- Takes the motor's motion to the next wheel in a toy's closed, greased gearbox.
- x runs along its fixed steel pin, 2 mm across.
- Input: motor pinion, 10 teeth, module 0.5, 20 degrees, shifted out by 0.3 module, at x = 13.1 to 17.6 mm; 6,400 rpm.
- Output: a wheel of 33 teeth, same module, shifted in by 0.3, at x = 13.4 to 15.2 mm; it must turn at 590 rpm.
- Both axes lie 10.8 mm from this one.
- End faces: x = 13.25 mm, and x = 17.8 mm with a recess round the pin, 4.4 mm across and 0.5 deep.
- Pocket round the input side: 8.9 mm radius.
- Torque: 2.3 mN m walking, about 4 when the overload clutch slips.
- Yearly need: 100,000.

From 6,400 to 590 rpm in two equal steps is 3.3 each, so this gear has 33 teeth toward the motor and 10 toward the next wheel. At module 0.5 that fits the 10.8 mm centres with 0.05 mm to spare.

Acetal runs on greased steel without a bush, and injection moulding makes both rows of teeth in one piece. The small pinion is shifted out by 0.3 module, which thickens its roots.

At clutch slip a pinion tooth carries 4/2.5 = 1.6 N. Over a 1.8 mm face, with a form factor of 0.3, that is about 6 MPa.

The wheel is 1.8 mm wide and the pinion 2.4 mm long. The bore is 2.12 mm at its middle and widens to both ends, as it is cored from both sides. A shallow ring in the wheel's face leaves a 6.2 mm hub to take the thrust. The gate sits beside the bore, where its stub turns in the recess and touches nothing.

The part in CadQuery (millimetres):

```python
"""First gear. It is drawn about z, which is the brief's x, from the same zero."""

import cadquery as cq
from math import acos, cos, degrees, pi, radians, sin, tan


def step(point, distance, angle):
    """The place that lies a distance from a point, at an angle from the first axis."""
    return point[0] + distance * cos(radians(angle)), point[1] + distance * sin(radians(angle))


FINE = (0.5, 20, 0.04)  # module, pressure angle and thinning of a tooth
SHIFT = 0.3
PINION_TEETH, WHEEL_TEETH = 10, 33
FACE = 1.8
FIRST_X = 15.8
SECOND_X = 13.4
PIN_D = 2
PIN_PLAY = 0.12
HUB_D = 6.4


def spun(profile):
    """A profile (radius, height) revolved about z."""
    return cq.Workplane("XZ").polyline(profile).close().revolve(360, (0, 0), (0, 1))


def toothed(count, x0, x1):
    """Involute teeth, one of them on the x axis; pinions are shifted out and wheels in."""
    pinion = count == PINION_TEETH
    module, pressure, thinning = FINE
    shift, angle, pitch = SHIFT if pinion else -SHIFT, radians(pressure), module * count / 2
    addendum = 0.9 if pinion else 1
    base, root, tip = pitch * cos(angle), pitch + module * (shift - 1.25), pitch + module * (shift + addendum)

    def involute(a):
        return tan(a) - a

    def half(r):
        thickness = module * (pi / 2 + 2 * shift * tan(angle)) - thinning
        return degrees(thickness / (2 * pitch) + involute(angle) - involute(acos(base / max(r, base))))

    def spot(r, way, tooth):
        return step((0, 0), r, 360 * tooth / count + way * half(r))

    middle = (base + tip) / 2
    profile = cq.Workplane("XY", origin=(0, 0, x0)).moveTo(*spot(root, -1, 0))
    for k in range(count):
        if k:
            profile = profile.lineTo(*spot(root, -1, k))
        profile = (
            profile.lineTo(*spot(base, -1, k))
            .threePointArc(spot(middle, -1, k), spot(tip, -1, k))
            .lineTo(*spot(tip, 1, k))
            .threePointArc(spot(middle, 1, k), spot(base, 1, k))
            .lineTo(*spot(root, 1, k))
        )
    return profile.close().extrude(x1 - x0)


def pin_bore(x0, x1, d=PIN_D):
    """Cored from both ends, and narrowest in the middle."""
    middle, r = (x0 + x1) / 2, (d + PIN_PLAY) / 2
    mouth = r + (middle - x0) * tan(radians(0.55))
    return spun([(0, x0), (mouth + 0.15, x0), (mouth, x0 + 0.15), (r, middle), (mouth, x1), (0, x1)])


def recess(wheel_x, d=12.6, depth=0.5):
    """A drafted ring sunk into the wheel's end, around the hub."""
    top = wheel_x + FACE
    floor = top - depth
    hub_floor = HUB_D / 2 - (floor - wheel_x) * tan(radians(3))
    hub_top = HUB_D / 2 - FACE * tan(radians(3))
    return spun([(hub_floor, floor), (d / 2 - depth * tan(radians(5)), floor), (d / 2, top), (hub_top, top)])


def compound_gear(wheel_x, pinion_x):
    """A wheel, and a pinion that reaches from pinion_x to its root on the wheel."""
    return (
        toothed(WHEEL_TEETH, wheel_x, wheel_x + FACE)
        .union(toothed(PINION_TEETH, pinion_x, wheel_x))
        .cut(pin_bore(pinion_x, wheel_x + FACE))
        .cut(recess(wheel_x))
    )


result = compound_gear(FIRST_X, SECOND_X)
```
